A rover digs with the open end of a turning tube. This is the replaceable digging length. Datum: its mouth, z inward; angles from one of the coupler's screws.

- It ends at z = 108, in a coupler of 50.02 mm bore that covers the last 15 mm. Three M5 screws with 3.5 mm points, 120° apart, enter at z = 100.
- A printed liner, 46.6 mm outside, slides in.
- A welded steel blade, 3 mm thick, has two tabs, 7 mm wide and 19 mm apart. Its mid-plane crosses the axis at z = 12 and is tilted 17° about the radius at 340°, toward the mouth on the tabs' side. The tabs point 45° back from that radius. The tube must set the blade's place.
- Loads: 60 N of thrust on the blade, 5.2 N m of torque.
- Abrasive soil inside and out. Five a year.

The blade is welded in and soil scours the surface, so the tube is stainless 304. It is turned, drilled and then ground to 49.98 mm, which leaves 0.04 mm in the coupler: close enough to carry bending, loose enough to slide. A 2 mm taper at each end leads it in.

The 47 mm bore gives the liner 0.2 mm a side and leaves a 1.5 mm wall. Three 3.6 mm holes take the screws' points. At 5.2 N m each point pushes with about 71 N on 3.5 x 1.5 mm of wall, 14 MPa.

Two slots are milled along the blade's slope, 9.5 mm long and 3.15 mm wide. The 3 mm tabs fit with little play, so the slots fix depth, tilt and angle before the weld is made, with no jig. Polishing follows the welding.

The model, in CadQuery:

```python
"""End tube. The digging end; its mouth is z = 0. Its slots set the blade's depth, tilt and angle to the coupler's holes."""

import cadquery as cq

DOG_POINTS, DOG_POINT_PLAY = {4: (2.5, 1.25), 5: (3.5, 2.5)}, 0.1  # ISO 4028: diameter and length; play in the tube's holes
EDGE_BREAK = 0.3
TUBE_D = 50
TUBE_BORE = 47
TUBE_LAND_D = 49.98
TUBE_LEAD_IN = (0.5, 2)
FLIGHT_PITCH = 27
FLIGHT_TURNS = 4
FLIGHT_T = 2
FLIGHT_ANGLE = 180
SECTION_L = FLIGHT_PITCH * FLIGHT_TURNS
BLADE_T = 3
BLADE_TILT = 17
BLADE_TURN = 160
BLADE_STEP = 0.6
BLADE_TAB_STEP = 19
BLADE_TAB_ANGLE = -45
BLADE_SLOT = (9.5, 3.15)
COUPLER_SCREW_X = 8
COUPLER_SCREWS = 3
COUPLER_SCREW = (5, 8)  # thread and length


def radial(radius, angle, z):
    """A place on a cylinder about z, whose own z points outward."""
    return cq.Location((0, 0, 0), (0, 0, 1), angle) * cq.Location((radius, 0, z), (0, 1, 0), 90)


HANDS = (-1, 1)
SCREW_ANGLES = [360 * k / COUPLER_SCREWS for k in range(COUPLER_SCREWS)]  # of the coupler's screws
COUPLER_HOLE = DOG_POINTS[COUPLER_SCREW[0]][0] + DOG_POINT_PLAY
END_TUBE_HOLES = [(SECTION_L - COUPLER_SCREW_X, COUPLER_HOLE)]
HANDOVER_Z = FLIGHT_PITCH * BLADE_TURN / 360  # from the mouth to the leading edge of the screw flight inside the liner, which carries on from the blade
BLADE_Z = HANDOVER_Z + FLIGHT_T / 2 + BLADE_STEP
BLADE_AT = (
    cq.Location((0, 0, BLADE_Z), (0, 0, 1), FLIGHT_ANGLE + BLADE_TURN)
    * cq.Location((0, 0, 0), (1, 0, 0), BLADE_TILT)
    * cq.Location((0, 0, -BLADE_T))
)  # from the mouth
BLADE_SLOTS_AT = BLADE_AT * radial(0, BLADE_TAB_ANGLE, BLADE_T / 2)  # its z runs along the tabs
BLADE_TABS = [(0, way * BLADE_TAB_STEP / 2) for way in HANDS]


def tube_lead_in(at, inward):
    """The outside of a tube's end, from its face: a broken edge, then a taper."""
    outer, (deep, long) = TUBE_LAND_D / 2, TUBE_LEAD_IN
    return [(outer - deep, at), (outer - deep + EDGE_BREAK, at + inward * EDGE_BREAK), (outer, at + inward * long)]


def tube(start, end, holes):
    """holes gives the place and the diameter of each row of three."""
    bore = TUBE_BORE / 2
    section = [
        (bore, start + EDGE_BREAK),
        (bore + EDGE_BREAK, start),
        *tube_lead_in(start, 1),
        *tube_lead_in(end, -1)[::-1],
        (bore + EDGE_BREAK, end),
        (bore, end - EDGE_BREAK),
    ]
    shell = cq.Workplane("XZ").polyline(section).close().revolve(360, (0, 0, 0), (0, 1, 0))
    for z, diameter in holes:
        for angle in SCREW_ANGLES:
            shell = shell.cut(cq.Workplane(cq.Plane(radial(0, angle, z))).circle(diameter / 2).extrude(TUBE_D))
    return shell


blade_slots = (
    cq.Workplane(cq.Plane(BLADE_SLOTS_AT))
    .pushPoints(BLADE_TABS)
    .slot2D(*BLADE_SLOT, angle=90)
    .extrude(TUBE_D)
)

result = tube(0, SECTION_L, END_TUBE_HOLES).cut(blade_slots)
```
